The base axis needs a pinion between its servo motor and the reducer's centre gear. The motor hangs shaft down; measure everything downward from its flange face.

- Shaft: 19 mm diameter, 35 mm long, with a 6 mm key from 5 to 30 mm that stands to 11.9 mm radius. Its end has an M5 thread, 14 mm deep.
- The motor's pilot and shaft seal reach down to 3 mm.
- Mating gear: 94 teeth, module 1.25, 20°, between 56 and 68 mm. Its axis is 70 mm from the motor's.
- The motor goes in from above with the pinion on it, through a 35 mm hole that ends at 43 mm.
- The reducer's face lies at 76 mm.

Torque is 2.4 N m rated and 7.2 N m peak, reversing, at up to 5,000 rpm in grease. Yearly need: 400.

A 70 mm centre distance at module 1.25 leaves 18 teeth, with a 25 mm tip diameter that passes the 35 mm hole. At peak the tooth force is 7.2 / 0.01125 = 640 N. On 12 mm of face that bends the teeth at about 140 MPa. Each of its teeth meshes 94 / 18 = 5.2 times as often as one of the gear's, so it is 16MnCr5 with case-hardened teeth.

The gear lies well below the shaft's end, so the pinion is a 64 mm extension. Its 30 mm hub takes 30 mm of shaft, with a slot through the wall for the key. An M5 screw from the tooth end clamps it through a 34 mm floor.

The teeth are 14 mm wide and overlap the gear by 1 mm at each end. Behind them a neck of 18 mm, under the 19.4 mm root diameter, lets the hob run out. The neck sees about 27 MPa in bending.

The model, in build123d:

```python
"""J1 pinion, for the base axis.

Here z = 0 is its tooth end, 69 mm below the motor's flange face, and +z points up to the motor.
J1_MOTOR_Z (the flange face) and J1_GEAR_Z (the centre gear) are heights above the robot's underside.
"""

import math
from functools import cache
from typing import NamedTuple
from build123d import *

CLEARANCE = {3: 3.4, 4: 4.5, 5: 5.5, 6: 6.6, 8: 9, 10: 11, 12: 13.5, 14: 15}
J1_MOTOR_Z = 230
J6_MODULE = 1


class Motor(NamedTuple):
    """An AC servo with brake and absolute encoder."""
    watts: int
    torque: float
    frame: int
    pilot: int
    circle: int
    screw: int
    shaft: int
    reach: int
    key: int
    flange: int
    body: int
    length: int
    grams: int
    socket_rise: int = 4


SERVO_750 = Motor(750, 2.39, 80, 70, 90, 5, 19, 35, 6, 8, 112, 130, 3000)
J1_MODULE, J1_TEETH, J1_GEAR_Z = 1.25, (18, 94), (162, 174)
BACKLASH = {J1_MODULE: 0.03, J6_MODULE: 0.015}  # off the teeth of each gear of a pair
WAY = {"+X": Vector(1, 0, 0), "-X": Vector(-1, 0, 0), "+Y": Vector(0, 1, 0), "-Y": Vector(0, -1, 0), "+Z": Vector(0, 0, 1), "-Z": Vector(0, 0, -1)}


def across(axis, station):
    return {"X": Plane.YZ.offset(station), "Y": Plane.XZ.offset(-station), "Z": Plane.XY.offset(station)}[axis[-1]]


def corners(u0, u1, v0, v1, r=0):
    return [(u0, v0, r), (u1, v0, r), (u1, v1, r), (u0, v1, r)]


def anticlockwise(points):
    return sum(a[0] * b[1] - b[0] * a[1] for a, b in zip(points, points[1:] + points[:1])) > 0


def outline(points, bevel=False):
    """A sketch through the corners, each rounded (or chamfered) by its third number."""
    points = points if anticlockwise(points) else points[::-1]
    with BuildSketch() as sketch:
        Polygon(*[p[:2] for p in points], align=None)
        for u, v, size in [p for p in points if p[2:] and p[2]]:
            (chamfer if bevel else fillet)(sketch.vertices().sort_by_distance((u, v, 0))[0], size)
    return sketch.sketch


def shape_of(*parts):
    """One sketch of outlines and of circles (diameter, centre)."""
    with BuildSketch() as sketch:
        for part in parts:
            if isinstance(part, tuple):
                with Locations(part[1][:2]):
                    Circle(part[0] / 2)
            else:
                add(outline(part) if isinstance(part, list) else part)
    return sketch.sketch


def prism(axis, span, *parts, edge=0):
    """A sketch extruded over a span, with the edges of both ends rounded."""
    with BuildPart() as body:
        extrude(across(axis, span[0]) * shape_of(*parts), span[1] - span[0], dir=WAY["+" + axis])
        if edge:
            ends = body.edges().group_by(getattr(Axis, axis))
            fillet(ends[0] + ends[-1], edge)
    return body.part


def revolved(profile):
    return solid_of_revolution(tuple(profile))


@cache
def solid_of_revolution(profile):
    with BuildPart() as body:
        revolve(Plane.XZ * outline([(p[0] / 2, *p[1:]) for p in profile], bevel=True), Axis.Z)
    return body.part


def pocket(axis, span, *parts, edge=0):
    add(prism(axis, span, *parts, edge=edge), mode=Mode.SUBTRACT)


def cut(*solids):
    add(list(solids), mode=Mode.SUBTRACT)


def tube(bore, d, z0, z1, edge=0):
    return [(bore, z0), (d, z0, edge), (d, z1, edge), (bore, z1)]


PINION_FOOT, PINION_FACE, PINION_NECK, PINION_LENGTH = J1_GEAR_Z[0] - 1, 14, 30, 64
PINION_FLOOR = J1_MOTOR_Z - SERVO_750.reach - PINION_FOOT


def gear_outline(module, teeth):
    """Involute teeth of 20 degrees, with a tooth on +x."""
    pitch_r, pressure = module * teeth / 2, math.radians(20)
    base_r, root_r, tip_r = pitch_r * math.cos(pressure), pitch_r - 1.25 * module, pitch_r + module
    foot_r = max(base_r, root_r)

    def flank(tooth, side, r):
        roll = math.acos(min(base_r / r, 1))
        half = (math.pi * module / 2 - BACKLASH[module]) / 2 / pitch_r + math.tan(pressure) - pressure - math.tan(roll) + roll
        turn = 2 * math.pi * tooth / teeth + side * half
        return r * math.cos(turn), r * math.sin(turn)

    edges = []
    for k in range(teeth):
        for side in (-1, 1):
            edges.append(Edge.make_three_point_arc(*[flank(k, side, r) for r in (foot_r, (foot_r + tip_r) / 2, tip_r)]))
            if foot_r > root_r:
                edges.append(Edge.make_line(flank(k, side, root_r), flank(k, side, foot_r)))
        edges += [Edge.make_line(flank(k, -1, tip_r), flank(k, 1, tip_r)), Edge.make_line(flank(k, 1, root_r), flank(k + 1, -1, root_r))]
    return Face(Wire(edges))


def cut_teeth(module, teeth, span):
    with BuildSketch(mode=Mode.PRIVATE) as gaps:
        Circle(module * (teeth / 2 + 2))
        add(gear_outline(module, teeth), mode=Mode.SUBTRACT)
    pocket("Z", span, gaps.sketch)


def tip_d(module, teeth):
    return module * (teeth + 2)


J1_PINION = [(CLEARANCE[5], 0), (tip_d(J1_MODULE, J1_TEETH[0]), 0), (tip_d(J1_MODULE, J1_TEETH[0]), PINION_NECK),
             (30, PINION_NECK), (30, PINION_LENGTH, 0.5), (SERVO_750.shaft, PINION_LENGTH, 0.5), (SERVO_750.shaft, PINION_FLOOR), (CLEARANCE[5], PINION_FLOOR)]
PINION_RELIEF = (18, (PINION_FACE, PINION_NECK))  # run-out of the hob

with BuildPart() as pinion:
    add(revolved(J1_PINION))
    cut(revolved(tube(PINION_RELIEF[0], 30, *PINION_RELIEF[1])))
    cut_teeth(J1_MODULE, J1_TEETH[0], (0, PINION_FACE))
    pocket("X", (7, 16), corners(-3, 3, PINION_FLOOR + 4, PINION_LENGTH + 1), (SERVO_750.key, (0, PINION_FLOOR + 4)))  # slot for the motor's key

result = pinion.part
```
